In a one-armed pan-tilt webcam, this part links the tilt motor to the metal turntable floor, inside a hollow plastic arm. Positions are (y across, z above the desk); the tilt axis is at (0, 71.3).

- Arm channel: 15.8 mm wide from z = 29.7 up, with 3 mm foot corners, ending in a round of 11.1 mm radius on the tilt axis, with 12 mm blends. It is 6.9 mm deep; leave 5 mm for cables. Pegs of 2 mm, 1.3 mm high, stand at z = 46.5 and 56.
- Motor: pilot 11.56 mm, three M1.6 threads on a 16 mm circle, one straight up. Its 1.3 mm lead comes out 8 mm below the axis; the lead's plug is 7.8 mm wide.
- Floor upright: M1.6 threads at (±4.6, 33), position uncertain by 0.2 mm.
- Cables and that plug enter near z = 39, through a silicone grommet with 0.6 mm walls that is pressed into this part and keeps them off its edge.
- Loads, shared with the arm: 1.26 N·m bending the arm sideways, or 1.5 N·m twisting it about the vertical.
- 100,000 a year.

Everything it joins lies in one plane, so a flat stamping does the job. I choose 1.5 mm 6061-T6, which leaves 5.4 mm of channel for cables.

The plate is 15.2 mm wide with an 11 mm hub radius, and so fills the channel and gives a large bonded face. Across a peg hole 13.1 mm remain. Taken alone there, bending gives 1260 × 6 / (13.1 × 1.5²) = 256 MPa, against a yield of about 276. The twist gives each side of the hole 750 / (0.285 × 6.55 × 1.5²) = 179 MPa in shear, against about 159. So the plate relies on the bonded arm to take part of the load.

The 10 × 7 mm cable window at z = 39 leaves only 5.2 mm of metal. The plate can't carry the load alone there, so the arm's foot has to.

An 11.7 mm hole centres the motor. A 2.4 mm slit runs from it down to the lead: the plug passes the large hole first, then the lead slides aside. The peg holes are 2.1 mm and locate the plate. The two foot holes are 2.2 mm, so the floor can find its place.

The model, in CadQuery:

```python
"""Arm stiffener. Flat: its x and y are the product's y and z."""

import math
import cadquery as cq

PLAY = 0.05  # added to the radius of the motor's hole and the peg holes
CLEAR_M16 = 1.8
TILT_Z = 71.3
ARM_BLEND = 12
ARM_PEGS, PEG_D = (46.5, 56), 2  # locate the stiffener: z
FLOAT_HOLE = 2.2  # lets the floor find its place against the stiffener
STIFFENER_T = 1.5
STIFFENER = (11, 7.6, 30.4, 2.6)  # hub radius, half width, foot, corner
STIFFENER_SCREW = (4.6, 33)  # y, z
STIFFENER_WINDOW = (10, 7, 39)  # width, height, z
LEAD_SLIT = 2.4  # takes the tilt motor's lead once its plug has passed the pilot hole
GROMMET_R = 1.5
TILT = dict(pilot=11.6, screws=16, lead=8)
TILT_LEAD_Z = TILT_Z - TILT["lead"]


def polar(r, degrees):
    return r * math.cos(math.radians(degrees)), r * math.sin(math.radians(degrees))


def three(d):
    """Three screws on a pitch circle of diameter d."""
    return [polar(d / 2, a) for a in (0, 120, 240)]


def keyhole(r, half, foot, corner):
    """The plate: a straight leg under a round hub."""
    neck = TILT_Z - math.sqrt(r**2 - half**2)
    return (
        cq.Workplane("XY")
        .moveTo(-half, foot)
        .lineTo(half, foot)
        .lineTo(half, neck)
        .threePointArc((0, TILT_Z + r), (-half, neck))
        .close()
        .extrude(STIFFENER_T)
        .edges("|Z").edges(">Y").fillet(ARM_BLEND)
        .edges("|Z").edges("<Y").fillet(corner)
    )


def stiffener_screws():
    y, z = STIFFENER_SCREW
    return [(-y, z), (y, z)]


def tilt_seat_screws():
    return [(v, TILT_Z + u) for u, v in three(TILT["screws"])]


# cables from the turntable
window = (
    cq.Workplane("XY")
    .center(0, STIFFENER_WINDOW[2])
    .rect(*STIFFENER_WINDOW[:2])
    .extrude(STIFFENER_T)
    .edges("|Z")
    .fillet(GROMMET_R)
)

plate = (
    keyhole(*STIFFENER)
    .pushPoints([(0, TILT_Z)])
    .circle(TILT["pilot"] / 2 + PLAY)
    .cutBlind(STIFFENER_T)
    .pushPoints(tilt_seat_screws())
    .circle(CLEAR_M16 / 2)
    .cutBlind(STIFFENER_T)
    .pushPoints(stiffener_screws())
    .circle(FLOAT_HOLE / 2)
    .cutBlind(STIFFENER_T)
    .pushPoints([(0, z) for z in ARM_PEGS])
    .circle(PEG_D / 2 + PLAY)
    .cutBlind(STIFFENER_T)
    .cut(window)
    .pushPoints([(0, (TILT_LEAD_Z + TILT_Z) / 2)])
    .slot2D(TILT["lead"] + LEAD_SLIT, LEAD_SLIT, 90)
    .cutBlind(STIFFENER_T)
)

result = plate
```
